The nose of our driverless truck needs a skirt below its hood. Heights are from the floor and lengths from the foremost point of the nose. The side walls are 6 mm plate, 900 mm over their outer faces, and their front edges stand 172 mm behind the nose. The hood's lower edge is at 310 mm, with a nose curved to a 1,500 mm radius in plan; leave 2 mm under it. The skirt's foot is at 70 mm. Inside, a 20 mm plate with its top at 290 mm will be cut to suit your curve. Outside, the skirt carries the bumper's shelf, top at 125 mm. Two cables pass through on the centre line at 160 mm, in a grommet for a 25 mm hole. Hands can reach the edges, and our deburring drum stops at 300 mm. 150 a year.

I cut the skirt from 6 mm S235, the walls' own thickness, so the joints come flush inside and out. It is one strip 238 mm high, from 70 to 308 mm, which leaves the 2 mm under the hood.

In plan the middle follows the hood's 1,500 mm radius. It runs into short flats at 12° and then into corners of 120 mm radius. All these curves stand upright, so the strip is simply rolled, with no tool of its own. About 13 mm of straight is left at each end to line up with the wall for welding.

The cable hole is 25 mm, 90 mm above the foot, and drilled on the centre line. Everything else is welded on, so there are no other holes. The strip is far too long for the drum, so its edges get a 0.25 mm break by hand before welding and painting.

CAD program (CadQuery, mm):

```python
"""Skirt.

z = 0 is its foot, 70 above the floor. x = 0 is the centre line, and the nose faces -y with its foremost point at y = -765.
"""

import math
import cadquery as cq

HALF_WIDTH, SHEET = 450, 6
NOSE_Y, NOSE_R, NOSE_ANGLE, NOSE_CORNER = -765, 1500, 12, 120
EDGE_BREAK = 0.25  # dressed by hand before welding and painting, on cut pieces that are too long to tumble
HOOD_FOOT = 310
HOOD_GAP = 2
HOOD_SEAM = [(-595, HOOD_FOOT), (-575, 580), (-520, 835), (-495, 875), (-455, 890)]  # y, z: two arcs
SKIRT_REAR, SKIRT_Z = HOOD_SEAM[0][0] + HOOD_GAP, (70, HOOD_FOOT - HOOD_GAP)
LOW_CABLE_Z = 160
NOSE_CABLE_HOLE = 25


def sin(angle):
    return math.sin(math.radians(angle))


def cos(angle):
    return math.cos(math.radians(angle))


def tan(angle):
    return math.tan(math.radians(angle))


def bow(half, nose, radius, angle, corner, rear):
    """A front in plan, from its left end to its right end, closed along the rear."""
    apex = nose - radius * (1 / cos(angle) - 1)
    corner_x = half - corner
    corner_y = apex + corner_x * tan(angle) + corner / cos(angle)
    middle = (90 + angle) / 2
    nose_end = (radius * sin(angle), nose + radius * (1 - cos(angle)))
    corner_start = (corner_x + corner * sin(angle), corner_y - corner * cos(angle))
    corner_middle = (corner_x + corner * sin(middle), corner_y - corner * cos(middle))
    return (
        cq.Workplane("XY")
        .moveTo(-half, rear)
        .lineTo(-half, corner_y)
        .threePointArc((-corner_middle[0], corner_middle[1]), (-corner_start[0], corner_start[1]))
        .lineTo(-nose_end[0], nose_end[1])
        .threePointArc((0, nose), nose_end)
        .lineTo(*corner_start)
        .threePointArc(corner_middle, (half, corner_y))
        .lineTo(half, rear)
        .close()
    )


height = SKIRT_Z[1] - SKIRT_Z[0]
inside = bow(
    HALF_WIDTH - SHEET, NOSE_Y + SHEET, NOSE_R - SHEET, NOSE_ANGLE, NOSE_CORNER - SHEET, SKIRT_REAR
).extrude(height)
cable_hole = (
    cq.Workplane("XZ", origin=(0, NOSE_Y - 1, LOW_CABLE_Z - SKIRT_Z[0]))
    .circle(NOSE_CABLE_HOLE / 2)
    .extrude(-(SHEET + 2))
)

skirt = (
    bow(HALF_WIDTH, NOSE_Y, NOSE_R, NOSE_ANGLE, NOSE_CORNER, SKIRT_REAR)
    .extrude(height)
    .cut(inside)
    .edges("(not |Z) or >Y")  # the foot, the top and the two rear ends
    .chamfer(EDGE_BREAK)
    .cut(cable_hole)
)

result = skirt
```
